A moving carriage has a folded sheet cover, and this wall closes its rear end. A smaller guard holding an air tank is fixed behind it. Coordinates in mm: y across from the spindle's axis, z from the floor.

- The cover's inside runs from y = -158 to 368 and up to z = 1103, with 28 mm radii in the upper corners. The carriage plate's top is at z = 556, but the plate ends 188 mm in front of this wall, so nothing lies under the wall's foot.
- The rear guard is 2 mm sheet, open toward this wall and below: outside y = ±140, z = 805 to 1100. It is welded on all along its edge.
- Guard, tray and tank weigh about 20 kg, centred 250 mm behind the wall.
- A 10 mm air hose passes through to the tank near y = 0, z = 908, and must be within reach of a hand.
- Painted after welding; 60 a year.

The outline follows the cover's inside, 526 by 547 mm with 28 mm corners, so the wall drops in flush and is welded to the cover along its sides and top; its foot is free. It is one flat laser-cut blank in 2 mm DC01, the same sheet as the parts it joins, which keeps the weld settings simple.

The only real choice is the opening. It is 220 mm square with 20 mm corners, centred on y = 0, z = 950. A hand fits through easily to reach the hose, and at least 28 mm of sheet remains inside the guard's walls, so the guard's weld never runs near the opening's edge. Along the top it runs 3 mm below the wall's own edge, close beside the cover's seam.

The hanging load makes 20 x 9.81 x 0.25 = 49 N m. Over the guard's 295 mm height that is a pull of about 170 N along the top weld and an equal push at the foot of the side walls.

The model, in CadQuery:

```python
"""Housing back."""

import cadquery as cq

AXIS_Z = 950
SHEET = 2
GRIND = 0.5  # what a seat loses when it is ground after welding
SILL = 120
SILL_LOW = 150
SILL_TOP = SILL_LOW + SILL
BEAM_H = 200
BEAM_TOP = SILL_TOP + BEAM_H
THICK_PLATE = 20
PAD_T = THICK_PLATE - GRIND
PAD_TOP = BEAM_TOP + PAD_T
BLOCK_H = 42
SADDLE_LOW, SADDLE_T = PAD_TOP + BLOCK_H, 25 - GRIND
SADDLE_TOP = SADDLE_LOW + SADDLE_T
SADDLE_FAR = 368
HOUSING_Y = (-160, SADDLE_FAR + SHEET)
HOUSING_TOP = 1105
HOUSING_R = 30


def housing_end():
    near, far, top = HOUSING_Y[0] + SHEET, HOUSING_Y[1] - SHEET, HOUSING_TOP - SHEET
    return (
        cq.Workplane("YZ", origin=(0, near, SADDLE_TOP))
        .rect(far - near, top - SADDLE_TOP, centered=False)
        .extrude(SHEET)
        .edges("|X and >Z")
        .fillet(HOUSING_R - SHEET)
    )


window = (
    cq.Workplane("YZ", origin=(0, 0, AXIS_Z))
    .rect(220, 220)
    .extrude(SHEET)
    .edges("|X")
    .fillet(20)
)
wall = housing_end().cut(window)

result = wall
```
